Datum: table plane z = 0, head's middle x = 0, seam of its two shells y = 0, back toward +y.
- Seats a toy head on a robot body, one way round and with a light click. The body's top fits a recess 76 by 40 mm at the mouth, 12 deep, leaning 3 degrees, with a slot at the rear for a 2 mm key.
- Sits in a floor opening of 80.2 by 44.2 between two shells. The floor's inside is at z = 3 at the seam and rises 1 degree from front to back.
- Carries a return spring at x = 28 (11.8 outside, 10.2 inside, 27 long) under an antenna seat at z = 41.
- The antenna's post, a cross 9.4 wide, drops 10 mm onto a rubber pad, 6 across and 4 thick, and must stop hard 0.5 later. Slaps and falls of 0.85 m end here.
- The antenna's seat is 2 thick, with wings 5 wide that reach 12.3 to front and back. Pad, spring and antenna must stay on this piece while it is handled.
- Two 2.6 mm screws at (±17.5, z = 19) hold it to bosses ending at y = −20.

This piece takes the body from below and the antenna's blows from above, so one roof does both. It is moulded in ABS with 2 mm walls. A flange, 2.8 wide, lies on the rear shell's floor; in front, where the floor falls away, it stands up to 0.4 clear. Four bumps stand 0.3 into the recess for the click, low enough to strip off the core.

The spring sits round a spigot 9.7 across and 3.5 high. The 4 mm pad stands 0.5 proud of it, so the spigot's rim becomes the hard stop. Three ribs grip the pad in a 7.2 pocket, which leaves the rubber room to bulge.

Two hooks hold the sprung antenna: it is pushed down and turned 45 degrees, and its wings catch under barbs with 0.25 of play. Windows through the roof below the barbs let the core form them without slides. The screw lugs are forks, open at the top.

CAD program (build123d, mm):

```python
"""Stacking socket."""

import functools
import math
from build123d import *

WALL = 2
SHELL = 2.2
DRAFT, CORE_DRAFT, SHUT_DRAFT = 1, 0.6, 3  # on walls; on ribs, bosses and cores; where steel shuts on steel
PLAY = 0.25
FIT = 0.1
LEAD_IN, RAMP = 0.3, 0.8  # at bores; on what the shells close over
CLEAR_D = 2.9
BOSS_D = 5.8
VISOR_Y = -46
STEM_X = 28
PAD_GIVE = 0.5
SPRING_FITTED = 27
SPIGOT_D, PAD_D, PAD_T, PAD_SQUEEZE = 9.7, 6, 4, 0.4
PAD_POCKET_D, PAD_RIBS, PAD_RIB_W = 7.2, 3, 1  # ribs grip the pad, and leave it room to bulge
HOOK_W = 5
HOOK_TIP = 10.2
WING_R = 12.3
SOCKET_W, SOCKET_L, SOCKET_R, SOCKET_H, SOCKET_TAPER = 80, 44, 12, 14, 3
SOCKET_FLANGE, SOCKET_FLANGE_TOP, SOCKET_KEY = 2.8, 5, (2, 6)
BUMP_X, BUMP_Z, BUMP_R, BUMP_H = 22, 4, 3, 0.3  # these click over the body's top
SOCKET_SCREWS, SOCKET_LUG_Y, SOCKET_LUG_W = [(side * 17.5, 19) for side in (-1, 1)], -20, 8


def slope(degrees):
    return math.tan(math.radians(degrees))


SEAT_Z = SOCKET_H + SPRING_FITTED
BOX_BOTTOM = -VISOR_Y * slope(DRAFT)


def across(y):
    """The plane at that depth, facing forward: its x and y are the head's x and z."""
    return Plane.XZ.offset(-y)


def level(z):
    return Plane.XY.offset(z)


def rounds(places, d, plane):
    with BuildSketch(plane) as sketch:
        with Locations(*places):
            Circle(d / 2)
    return sketch.sketch


def panel(x0, x1, z0, z1, plane, radius=0):
    with BuildSketch(plane) as sketch:
        with Locations(((x0 + x1) / 2, (z0 + z1) / 2)):
            Rectangle(x1 - x0, z1 - z0)
        if radius:
            fillet(sketch.vertices(), radius)
    return sketch.sketch


def socket_outline(z, grown=0.0):
    return panel(-SOCKET_W / 2 - grown, SOCKET_W / 2 + grown, -SOCKET_L / 2 - grown, SOCKET_L / 2 + grown, level(z), SOCKET_R + grown)


HOOK_Z, HOOK_IN = SEAT_Z + WALL + PLAY, WING_R + PLAY
HOOK_FOOT_IN = HOOK_IN + (HOOK_Z - SOCKET_H) * slope(CORE_DRAFT)


def hook_pair(section):
    """A section of (y, z) points, in front of the spring and behind it, between sides that lean for the shut-off."""
    with BuildPart() as pair:
        with BuildSketch(Plane.YZ.offset(STEM_X)):
            Polygon(*section, align=None)
            mirror(about=Plane.YZ)
        extrude(amount=HOOK_W, both=True)
        with BuildSketch(across(0)):
            with Locations((STEM_X, 0)):
                Trapezoid(HOOK_W + 2 * HOOK_Z * slope(SHUT_DRAFT), HOOK_Z + WALL, 90 - SHUT_DRAFT, align=(Align.CENTER, Align.MIN))
        extrude(amount=SOCKET_L, both=True, mode=Mode.INTERSECT)
    return pair.part


def hook_windows():
    """The room under each hook's barb, down through the socket's roof"""
    low = SOCKET_H - WALL - 1
    drop = HOOK_Z - low
    return hook_pair([(HOOK_TIP - drop * slope(SHUT_DRAFT), low), (HOOK_IN + drop * slope(CORE_DRAFT), low), (HOOK_IN, HOOK_Z), (HOOK_TIP, HOOK_Z)])


@functools.cache
def make_socket():
    """The keyed recess that sits on the robot's body. Its roof seats the spring"""
    floor_z = BOX_BOTTOM + SHELL
    with BuildPart() as socket:
        extrude(socket_outline(floor_z, SOCKET_FLANGE), SOCKET_FLANGE_TOP - floor_z)
        chamfer(socket.faces().sort_by(Axis.Z)[0].edges(), RAMP)
        with BuildSketch(Plane.YZ):  # the flange follows the rear shell's rising floor
            Polygon((0, floor_z), (SOCKET_L, floor_z), (SOCKET_L, floor_z + SOCKET_L * slope(DRAFT)), align=None)
        extrude(amount=SOCKET_W, both=True, mode=Mode.SUBTRACT)
        extrude(socket_outline(SOCKET_FLANGE_TOP), -SOCKET_FLANGE_TOP, taper=DRAFT)
        extrude(socket_outline(SOCKET_FLANGE_TOP), SOCKET_H - SOCKET_FLANGE_TOP, taper=SOCKET_TAPER)
        with Locations(*[(x, side * (SOCKET_L / 2 - WALL - BUMP_Z * slope(SOCKET_TAPER) + BUMP_R - BUMP_H), BUMP_Z) for x in (-BUMP_X, BUMP_X) for side in (-1, 1)]):
            bumps = Sphere(BUMP_R, mode=Mode.PRIVATE)
        add(extrude(socket_outline(0, -WALL), SOCKET_H - WALL, taper=SOCKET_TAPER, mode=Mode.PRIVATE).cut(bumps), mode=Mode.SUBTRACT)
        key_w, key_l = SOCKET_KEY
        extrude(panel(-key_w / 2, key_w / 2, SOCKET_L / 2 - key_l, SOCKET_L / 2 - WALL / 2, level(SOCKET_H - WALL)), 2 * WALL - SOCKET_H, taper=DRAFT)
        # The spring's spigot holds the pad, and its rim is the hard stop
        extrude(rounds([(STEM_X, 0)], SPIGOT_D, level(SOCKET_H)), PAD_T - PAD_GIVE, taper=DRAFT)
        with BuildSketch(level(SOCKET_H)):
            with Locations((STEM_X, 0)):
                Circle(PAD_POCKET_D / 2)
                with PolarLocations((PAD_D - PAD_SQUEEZE) / 2, PAD_RIBS):
                    Rectangle(PAD_POCKET_D / 2, PAD_RIB_W, align=(Align.MIN, Align.CENTER), mode=Mode.SUBTRACT)
        extrude(amount=PAD_T, mode=Mode.SUBTRACT)
        extrude(rounds([(STEM_X, 0)], PAD_D + 2 * LEAD_IN, level(SOCKET_H + PAD_T - PAD_GIVE)), -2 * LEAD_IN, taper=45, mode=Mode.SUBTRACT)
        # Two hooks over the wings of the antenna's seat; they stand clear of them once the antenna is in the head
        add(hook_pair([(HOOK_FOOT_IN, SOCKET_H), (HOOK_FOOT_IN + WALL, SOCKET_H), (HOOK_IN + WALL - PLAY, HOOK_Z + WALL), (HOOK_TIP + FIT, HOOK_Z + WALL), (HOOK_TIP, HOOK_Z), (HOOK_IN, HOOK_Z)]))
        add(hook_windows(), mode=Mode.SUBTRACT)
        # Forked lugs, screwed to the bosses in front of them, hold this piece and its antenna until the rear shell is on
        for x, z in SOCKET_SCREWS:
            extrude(panel(x - SOCKET_LUG_W / 2, x + SOCKET_LUG_W / 2, SOCKET_LUG_Y, SOCKET_LUG_Y + WALL, level(SOCKET_H)), z + BOSS_D / 2 - SOCKET_H, taper=CORE_DRAFT)
            extrude(panel(x - CLEAR_D / 2, x + CLEAR_D / 2, SOCKET_LUG_Y - 1, SOCKET_LUG_Y + WALL + 1, level(z - CLEAR_D / 2)), BOSS_D, taper=-CORE_DRAFT, mode=Mode.SUBTRACT)
    return socket.part


result = make_socket()
```
